On each side of a quadcopter, one tube from the body carries two tubes that run fore and aft to the motors. This part joins the three.

Datum: the point where their axes meet; y aft, z up.

- Motor tubes: 25 x 23 mm carbon, along y, starting at y = ±21.7.
- Body tube: 28 x 26 mm carbon, toward the body and 9° downward, starting 30 mm out.
- Antenna post: upright, 26.2 mm foot at z = 20, with a 23.4 mm spigot 7 mm long.
- Radio box below, on one side of the aircraft only, at z = -17: two 2.9 mm tapping screws at y = ±7 and a 6 mm cable bush between.
- Leads pass between all of these.
- Loads: 44 N up at each motor, y = ±351. In a bad landing, 100 N sideways at a foot, y = ±282 and 306 mm below.
- Outdoors. 600 a year.

The tubes are bonded over hollow spigots, so the outside runs flush from tube to tube. The spigots overlap by about 24 mm, roughly one diameter.

The motor tube's spigot is the weak section: 22.9 mm outside and 19.5 mm inside at its root, or 558 mm³. Thrust gives 44 x 329 = 14.5 N m, or 26 N/mm². The landing gives 26 N m of bending, or 47 N/mm², with 27 N/mm² of shear from twist. Conditioned PA6-GF30 breaks at about 110 N/mm², so it holds, and it moulds faster than a composite can be laid up.

Rivet holes at y = ±38 and a dowel hole in the stub fix the angles while the glue sets. The body swells to 27.5 mm in the middle, and blends of 6 mm ease the corners.

Post and body tube stand 9° off square, so a simple mould can't core both true. The post's 23.6 mm socket is milled afterwards.

The model, in FreeCAD:

```python
"""Tee."""

import math
import FreeCAD as App
import Part
from FreeCAD import Vector

DIAGONAL = 998
MOTOR_X = 355
MOTOR_Y = math.sqrt((DIAGONAL / 2) ** 2 - MOTOR_X**2)
DIHEDRAL = 9
CROSS_D, SIDE_D, TUBE_WALL, BOND = 28, 25, 1, 0.1  # BOND: the glue line
PILOT = 2.3
FRAME_PIN = (2, 4)
LAP_PIN = 12
TEE_D, TEE_BLEND, TEE_REACH, TEE_RIVET_Y, TEE_PAD, TEE_PAD_Y = 27.5, 6, 30, 38, 17, 7
TEE_LAP, TEE_RUN, TEE_BORE, STUB_BORE = 24, 46, 20, 22.2
POST_FOOT = 26.2
POST_FROM = 20
POST_SOCKET = 23.6
POST_LAP = 7
POST_BORE = 21
POD = [(-41, 32, 32), (-29, 33, 32.5), (-17, 33.5, 32.5), (-5, 33.6, 31.6), (7, 33.4, 29.8), (19, 30.8, 26.6), (31, 22.6, 19.9), (43, 15.6, 15), (55, 14, 14)]
SEAT_NECK = POD[-1][0]
SLEEVE_STOP = 24
SIDE_LENGTH = 250
SIDE_FROM = MOTOR_Y - SEAT_NECK - SLEEVE_STOP - SIDE_LENGTH
DRAFT = 1
CABLE_BUSH = (5, 6, 4.5)
X, Y, Z = Vector(1, 0, 0), Vector(0, 1, 0), Vector(0, 0, 1)


def pos(x, y, z):
    return App.Placement(Vector(x, y, z), App.Rotation())


def turn(axis, angle):
    return App.Placement(Vector(0, 0, 0), App.Rotation(axis, angle))


FORE = turn(X, 90)
AFT = turn(X, -90)
RIGHT = turn(Y, -90)
SIDEWAYS = App.Placement(Vector(0, 0, 0), App.Rotation(Y, Z, X))


def placed(shape, placement):
    return shape.transformed(placement.toMatrix())


def level(z):
    return pos(0, 0, z)


def holes(body, plane, points, diameter, depth):
    """Plain holes from a plane into the piece that is being built."""
    for x, y in points:
        drill = Part.makeCylinder(diameter / 2, depth)
        body = body.cut(placed(drill, plane * pos(x, y, -depth)))
    return body


def pin_hole(pin):
    """A dowel is glued in with the joint that it sets."""
    return pin[0] + 0.05


def boss(plane, diameter, length):
    """A drafted post that ends on a plane."""
    foot = diameter / 2 + length * math.tan(math.radians(DRAFT * 0.6))
    return placed(Part.makeCone(foot, diameter / 2, length), plane * pos(0, 0, -length))


def stub_plane():
    """Looks from the tee's centre down the cross tube."""
    return turn(Y, -90 - DIHEDRAL)


TEE_PIN = stub_plane() * pos(-CROSS_D / 2, 0, TEE_REACH + LAP_PIN) * RIGHT


def tee_cores():
    """The hollows of the tee: along the side tubes, toward the cross tube, and square to both toward the antenna post and the radio box"""
    run, stub, end = TEE_BORE / 2, STUB_BORE / 2, TEE_REACH + TEE_LAP
    points = [(0, -TEE_RUN), (run, -TEE_RUN), (run - 0.45, 0), (run, TEE_RUN), (0, TEE_RUN), (0, -TEE_RUN)]
    profile = Part.Face(Part.makePolygon([Vector(x, y, 0) for x, y in points]))
    along = profile.revolve(Vector(0, 0, 0), Y, 360)
    inboard = placed(Part.makeCone(stub - 0.55, stub, end - 2), stub_plane() * pos(0, 0, 2))
    above = placed(
        Part.makeCone(POST_BORE / 2 - 0.6, POST_BORE / 2 - 0.3, 17),
        pos(0, 0, POST_FROM - POST_LAP / 2) * turn(Y, -DIHEDRAL) * pos(0, 0, -10),
    )
    below = placed(Part.makeCone(2.2, 2.05, 12), pos(0, 0, -13) * turn(Y, -DIHEDRAL) * pos(0, 0, -6))
    return along, inboard, above, below


def pad_outline(z, grow):
    """A slot along Y with a round middle, grown by an offset."""
    a, r, c = 5.4 / 2 + grow, 4.5 + grow, TEE_PAD_Y
    j = math.sqrt(r**2 - a**2)

    def line(p, q):
        return Part.LineSegment(Vector(*p, z), Vector(*q, z)).toShape()

    def arc(p, q, s):
        return Part.Arc(Vector(*p, z), Vector(*q, z), Vector(*s, z)).toShape()

    return Part.Wire([
        line((a, j), (a, c)),
        arc((a, c), (0, c + a), (-a, c)),
        line((-a, c), (-a, j)),
        arc((-a, j), (-r, 0), (-a, -j)),
        line((-a, -j), (-a, -c)),
        arc((-a, -c), (0, -c - a), (a, -c)),
        line((a, -c), (a, -j)),
        arc((a, -j), (r, 0), (a, j)),
    ])


def tee_body():
    """Flush with its three tubes, which are bonded over its spigots; the run swells a little, and stub and post blend into it."""
    tube, lap = SIDE_D / 2, 2 * (TUBE_WALL + 3 * BOND)
    start, end = Vector(-tube, -SIDE_FROM, 0), Vector(-tube, SIDE_FROM, 0)
    swell = Part.BSplineCurve()
    swell.interpolate(Points=[start, Vector(-TEE_D / 2, 0, 0), end], InitialTangent=Y, FinalTangent=Y)
    rest = Part.makePolygon([end, Vector(0, SIDE_FROM, 0), Vector(0, -SIDE_FROM, 0), start])
    profile = Part.Face(Part.Wire([swell.toShape()] + rest.Edges))
    body = profile.revolve(Vector(0, 0, 0), Y, 360)
    # the seam of the stub lies underneath, clear of the post
    body = body.fuse(placed(Part.makeCone(tube, CROSS_D / 2, TEE_REACH), stub_plane() * turn(Z, 180)))
    body = body.fuse(Part.makeCone(POST_FOOT / 2 + 0.15, POST_FOOT / 2, POST_FROM + 10))
    # the curves where run, stub and post meet; the seam of the run is flat in Z
    corners = [e for e in body.Edges if isinstance(e.Curve, Part.BSplineCurve) and e.BoundBox.ZLength > 1]
    body = body.makeFillet(TEE_BLEND, corners)
    body = body.cut(Part.makeBox(100, 100, 20, Vector(-50, -50, POST_FROM)))
    for side in (FORE, AFT):
        body = body.fuse(boss(side * pos(0, 0, TEE_RUN), SIDE_D - lap, TEE_RUN - SIDE_FROM))
    body = body.fuse(boss(stub_plane() * pos(0, 0, TEE_REACH + TEE_LAP), CROSS_D - lap, TEE_LAP))
    # the pad for the radio box
    grow = 6 * math.tan(math.radians(2 * DRAFT))
    pad = Part.makeLoft([pad_outline(-TEE_PAD, 0), pad_outline(-TEE_PAD + 6, grow)], True, True)
    return body.fuse(pad)


def tee_blank():
    tee = tee_body()
    for core in tee_cores():
        tee = tee.cut(core)
    return tee


tee = tee_blank()
tee = holes(tee, SIDEWAYS * pos(0, 0, SIDE_D), [(-TEE_RIVET_Y, 0), (TEE_RIVET_Y, 0)], 3.1, SIDE_D)
tee = holes(tee, level(0), [(0, 0)], CABLE_BUSH[1] + BOND, TEE_PAD)
tee = holes(tee, level(0), [(0, -TEE_PAD_Y), (0, TEE_PAD_Y)], PILOT, TEE_PAD)
tee = holes(tee, level(POST_FROM), [(0, 0)], POST_SOCKET, POST_LAP + 0.3)
tee = holes(tee, TEE_PIN, [(0, 0)], pin_hole(FRAME_PIN), 5)

result = tee.removeSplitter()
Part.show(result)
```
